Four chips of one 400 A switch are soldered to this conductor, which lies on a 31.5 x 39.5 x 0.32 mm alumina plate with 0.3 mm copper bonded below; a module has two alike, so 200,000 are needed a year, by a plant that cannot etch. With x measured from the middle of one 39.5 mm edge, diodes at x 7.05 to 15.05 and IGBTs at 15.65 to 25.65 lie 4 to 14 mm either side of the centre line, a terminal's foot covers x 14.75 to 25.75 within 2.4 mm of that line, and on one plate two link feet bring 200 A each at x 10.1 to 14.1, 14.35 to 18.35 mm off it. The emitter conductor reaches x 5.8, or 13.4 within 2.8 mm of the line, and the gate conductor starts at 26.9, both up to 650 V away under silicone gel.

Every chip and foot needs copper under its whole face, and the current needs a wide way between them. The track is therefore one sheet, 19.5 x 37.5 mm, notched only where the emitter conductor reaches in. Chips stand at least 0.4 inside its edges and feet at least 0.35.

The notch is 7.2 wide and 7.6 deep, which leaves gaps of 0.8 to the emitter conductor; the gate conductor is 0.8 away too. At 650 V that is about 810 V/mm, which relies on gel without bubbles. A bare border of 1 mm remains at the plate's two ends.

Between the notch's end and the far edge the sheet is narrowest, 11.9 x 0.3 = 3.6 mm². Each side's 200 A crosses it at 56 A/mm², with the ceramic cooling it all along.

The 0.3 thickness matches the copper below, so the plate stays nearly flat as it cools from bonding. Without etching, the outline is blanked from oxygen-free foil, then oxidised and bonded directly to the ceramic.

The model, in CadQuery:

```python
"""Collector track. Here x starts 0.25 mm outside the plate's edge, so it is the brief's x plus 0.25; z = 0 is the face on the ceramic."""

import cadquery as cq

FOIL_T = 0.3
FOIL_R = 0.4
CERAMIC_L, CERAMIC_W, CERAMIC_X = 31.5, 39.5, 16
BORDER = 1
GAP = 0.8
EMITTER_L, TONGUE_L, TONGUE_W, SIGNAL_L = 4.8, 12.4, 5.6, 1.4
COPPER_L, COPPER_W = CERAMIC_L - 2 * BORDER, CERAMIC_W - 2 * BORDER
COPPER_X = CERAMIC_X - COPPER_L / 2
SENSE_X = COPPER_X + COPPER_L - SIGNAL_L / 2
GATE_X = SENSE_X - SIGNAL_L - GAP


def mirrored(*half):
    """An outline that is symmetric about x, from its corners on the +y side."""
    return [(x, -y) for x, y in half] + list(half[::-1])


EMITTER_END, TONGUE_END, COLLECTOR_END = COPPER_X + EMITTER_L, COPPER_X + TONGUE_L, GATE_X - SIGNAL_L / 2 - GAP
COLLECTOR = mirrored((TONGUE_END + GAP, TONGUE_W / 2 + GAP), (EMITTER_END + GAP, TONGUE_W / 2 + GAP),
                     (EMITTER_END + GAP, COPPER_W / 2), (COLLECTOR_END, COPPER_W / 2))

result = (
    cq.Workplane("XY")
    .polyline(COLLECTOR)
    .close()
    .extrude(FOIL_T)
    .edges("|Z")
    .fillet(FOIL_R)
)
```
